A lead battery of 30.5 kg rides in a site machine, and something has to keep it from jumping when the machine is driven over kerbs or carried on a lorry. The battery is 330 mm long, 172 wide and 220 high, with terminals 130 mm from the middle of its length; an M8 threaded rod stands on each side, 91 mm from the centre line at mid-length, and ends 22 mm above the battery's top. Allow for an upward jolt of twice the battery's weight, about 600 N, and for acid mist; there are two batteries in a machine, so 300 are needed a year.

A flat bar across the top, from rod to rod, is enough. Lying at mid-length and 30 mm wide, it stays more than 100 mm from the terminals, so it cannot bridge them.

The worst case is the whole 600 N at the middle of the 182 mm span: 27,300 N mm over a modulus of 180 mm³, or 152 MPa at 6 mm thick. That suits S355. At 3 mm the stress would be four times as high and the bar would bend.

Six millimetres also leaves 16 mm of rod for a lock nut. The bar is 212 mm long, which puts 15 mm beyond each hole's centre, and the holes are 9 mm to allow for rods that lean. Its 6 mm corners spare the fitter's hands. It is laser-cut and then zinc-plated against rust; acid mist slowly eats zinc, so it needs a look at each service.

CAD program (build123d, mm):

```python
"""Battery clamp."""

from build123d import *

WEB = 6
CLEAR = {3: 3.4, 4: 4.5, 5: 5.5, 6: 6.6, 8: 9, 10: 11, 12: 13.5}  # clearance holes, ISO 273
BATTERY_ROD_Y = 91


def grid(at, pitch):
    """The two or four screws of a pattern."""
    return sorted({(at[0] + a * pitch[0] / 2, at[1] + b * pitch[1] / 2) for a in (-1, 1) for b in (-1, 1)})


def holes(d, *places):
    with Locations(*places):
        Hole(d / 2)


with BuildPart() as bar:
    with BuildSketch():
        RectangleRounded(30, 2 * BATTERY_ROD_Y + 30, 6)
    extrude(amount=WEB)
    holes(CLEAR[8], *grid((0, 0), (0, 2 * BATTERY_ROD_Y)))

result = bar.part
```
